The last joint of a six-axis robot arm ends in this piece, which turns with the gear's output and offers tools a standard mounting face for 3 kg plus gripper and camera. With the gear's output face as datum, there is a 16 mm pilot bore behind it, 3.3 mm deep, and eight M3 threads on a 24 mm circle within a 43 mm contact face; the joint's fixed housing, 72 mm across, ends in the same plane and must not be touched. Tools need ISO 9409-1-50-4-M6: 63 mm outside, a 31.5 mm centring recess, four M6 on a 50 mm circle and a 6 mm pin hole on the same circle; the joint peaks at 28 N m, and 100 pieces a year are needed.

Gear side and tool side must run true to each other, so both are turned on one piece of 6061-T6. A separate ISO adapter would add a joint and its error.

A 16 mm pilot centres it in the gear. Eight M3 screws go in from the tool side; their heads lie at the bottom of the 31.5 mm recess, on a 5 mm web, clear of the tool's spigot. At 28 N m each takes 292 N.

The tool face is 20 mm out. That gives the M6 holes 10 mm of thread plus the drill's run-out and still leaves metal behind them.

Only the pilot and the 43 mm contact face touch the gear. Outside them the back is set 1 mm lower, so the piece turns free of the housing. A 70 mm collar there covers most of the housing's end face.

The aluminium is left bare, so no coating changes the fits.

The model, in CadQuery:

```python
"""Tool flange."""

import cadquery as cq

LEAD = 0.5  # lead-in chamfer
FIT = 0.03  # play of a pilot
GAP = 1
PITCH = 1  # of M6
CLEAR = 3.4  # for M3
DRUM, WEB, TUBE = 72, 5, 8
OUT_D, OUT_PCD, OUT_BOLTS, PILOT = 43, 24, 8, 16
FLANGE_D, FLANGE_H, FLANGE_PCD, FLANGE_RECESS, FLANGE_PIN = 63, 20, 50, 31.5, 6  # ISO 9409-1-50-4-M6


def turned(points):
    """A solid of revolution about Z from (radius, z) corners."""
    return cq.Workplane("XZ").polyline(points).close().revolve(360, (0, 0), (0, 1))


def tap_shape(m, depth):
    """A blind thread with its core hole, leading up from z = 0."""
    core, end = (m - PITCH) / 2, depth + 2 * PITCH
    return turned([(0, -LEAD), (m / 2, -LEAD), (m / 2, depth), (core, depth), (core, end), (0, end + 0.6 * core)])


def dowel_hole(d, depth):
    return turned([(0, -LEAD), (d / 2, -LEAD), (d / 2, depth), (0, depth + 0.3 * d)])


flange = (
    cq.Workplane("XY", origin=(0, 0, -WEB))
    .circle((DRUM - 2) / 2)
    .extrude(WEB - GAP)
    .faces("<Z").edges().chamfer(1)
    # tool side
    .faces("<Z").workplane()
    .circle(FLANGE_D / 2)
    .circle(FLANGE_RECESS / 2)
    .extrude(FLANGE_H - WEB)
    .faces("<Z").edges().chamfer(LEAD)
    # joint side, with the pilot
    .faces(">Z").workplane()
    .circle(OUT_D / 2)
    .extrude(GAP)
    .faces(">Z").workplane()
    .circle((PILOT - FIT) / 2)
    .extrude(3)
    .faces(">Z").workplane()
    .hole(TUBE + 1)
    .faces(">Z").edges().chamfer(0.3)
)

bolt_holes = (
    cq.Workplane("XY", origin=(0, 0, -WEB - LEAD))
    .polarArray(OUT_PCD / 2, 0, 360, OUT_BOLTS)
    .circle(CLEAR / 2)
    .extrude(WEB + 2 * LEAD)
)
flange = flange.cut(bolt_holes)

thread = tap_shape(6, 10).translate((FLANGE_PCD / 2, 0, -FLANGE_H))
for k in range(4):
    flange = flange.cut(thread.rotate((0, 0, 0), (0, 0, 1), 45 + 90 * k))

flange = flange.cut(dowel_hole(FLANGE_PIN + 0.02, 7).translate((0, FLANGE_PCD / 2, -FLANGE_H)))

result = flange
```
